The leg of a car wash's spray arm may swing 35 degrees either way about a fixed horizontal stem, and this part, which stays still on the stem, ends the swing and tells a switch that it has begun. The stem is 35 mm across with two flats 26 mm apart and 9 mm long, above and below; the leg carries a 10 mm pin, 26 mm above the stem's axis, which reaches 7 mm into the plate, and a 12 mm inductive switch with 4 mm range, its face 36.5 mm below the axis, which must lose its target after 8 degrees and not find it again. The plate also takes 2.2 kN of spring thrust against a nut, and 120 N·m when someone pushes the leg's foot with 60 N at the end of its swing; it is wet, and 300 are needed a year.

All the tasks lie in one plane, so a single 10 mm plate does them; it is laser-cut from duplex stainless steel 1.4462 and passivated. The more usual 304 is too weak beside the slot's ends, as the sum below shows. The plate's thickness is 1 mm more than the length of the stem's flats, so the nut clamps the plate; the opening is 26.4 mm across them.

A curved slot, 10.4 mm wide on a 26 mm radius, guides the pin. It runs 34.6 degrees each way; with the pin's 0.2 mm of play that makes 35. At 120 N·m the pin presses on the slot's end with 4.6 kN, or 66 MPa over 10 x 7 mm.

The weak spot is the strip between the slot and the opening. The stem's flats take the 120 N·m at their edges, about 11 mm either side of the middle, with 5.5 kN each; the pin's own push adds 1.3 kN at the upper one. These 6.8 kN meet the strip beside the slot's end, where it is 3.9 mm wide: 175 MPa of shear over 3.9 x 10 mm, without counting on the nut's grip. 304 yields in shear at about 120 MPa, so the strip would bulge into the slot. That is why the plate is of duplex 1.4462, which yields at 460 MPa, or 265 MPa in shear, 1.5 times what the strip carries. Duplex is also magnetic, which suits the inductive switch.

The rim has a radius of 35 mm, 1.5 mm from the switch. Opposite the slot a lobe of 8 degrees each way is the target. Beside it a straight cut takes the rim back to 27 mm at the cut's ends and 24.8 mm in its middle, out of the switch's range, as far as 55 degrees, so the signal stays lost over the whole swing.

The part in OpenSCAD (millimetres):

```openscad
// Stop plate, of duplex 1.4462; 304 would yield beside the slot's ends. The origin is on the stem's axis; x points up, and z runs along the stem toward the nut.

$fn = 96;

STEM_D = 35;
RING_D = 68;
BALL_R = 26;
STOP_PIN_D = 10;
STOP_PLATE_T = 10;
STEM_FLAT = 13;
LOBE_ANGLE = 8;
BREAKAWAY = 35;

THRUST_BORE = STEM_D + 0.5;
STOP_SLOT = STOP_PIN_D + 0.4;

swing = BREAKAWAY - 0.2 / BALL_R * 180 / PI;
eps = 0.01;

function polar(radius, angle) = radius * [cos(angle), sin(angle)];

// A slot with round ends, centred on an arc from -half_angle to half_angle.
module slot_arc(radius, half_angle, width) {
    steps = 48;
    polygon([
        for (i = [0 : steps])
            polar(radius + width / 2, half_angle * (2 * i / steps - 1)),
        for (i = [1 : steps - 1])
            polar(radius, half_angle) + polar(width / 2, half_angle + 180 * i / steps),
        for (i = [0 : steps])
            polar(radius - width / 2, half_angle * (1 - 2 * i / steps)),
        for (i = [1 : steps - 1])
            polar(radius, -half_angle) + polar(width / 2, 180 - half_angle + 180 * i / steps)
    ]);
}

module lobe_relief(side) {
    edge = 180 + side * LOBE_ANGLE;
    clear = 180 + side * (BREAKAWAY + 20);
    offset(r = 2) offset(delta = -2)
        polygon([
            polar(RING_D, edge),
            polar(BALL_R + 1, edge),
            polar(BALL_R + 1, clear),
            polar(RING_D, clear + side * 20)
        ]);
}

// sits on the stem's flats; the ends of its slot stop the leg
module plate() {
    linear_extrude(height = STOP_PLATE_T)
        difference() {
            circle(d = RING_D + 2);
            difference() {
                circle(d = THRUST_BORE);
                for (side = [-1, 1])
                    translate([side * (2 * STEM_FLAT + 0.4 + 6) / 2, 0])
                        square([6, STEM_D + 2 * eps], center = true);
            }
            slot_arc(BALL_R, swing, STOP_SLOT);
            for (side = [-1, 1])  // leave a lobe for the switch
                lobe_relief(side);
        }
}

plate();
```
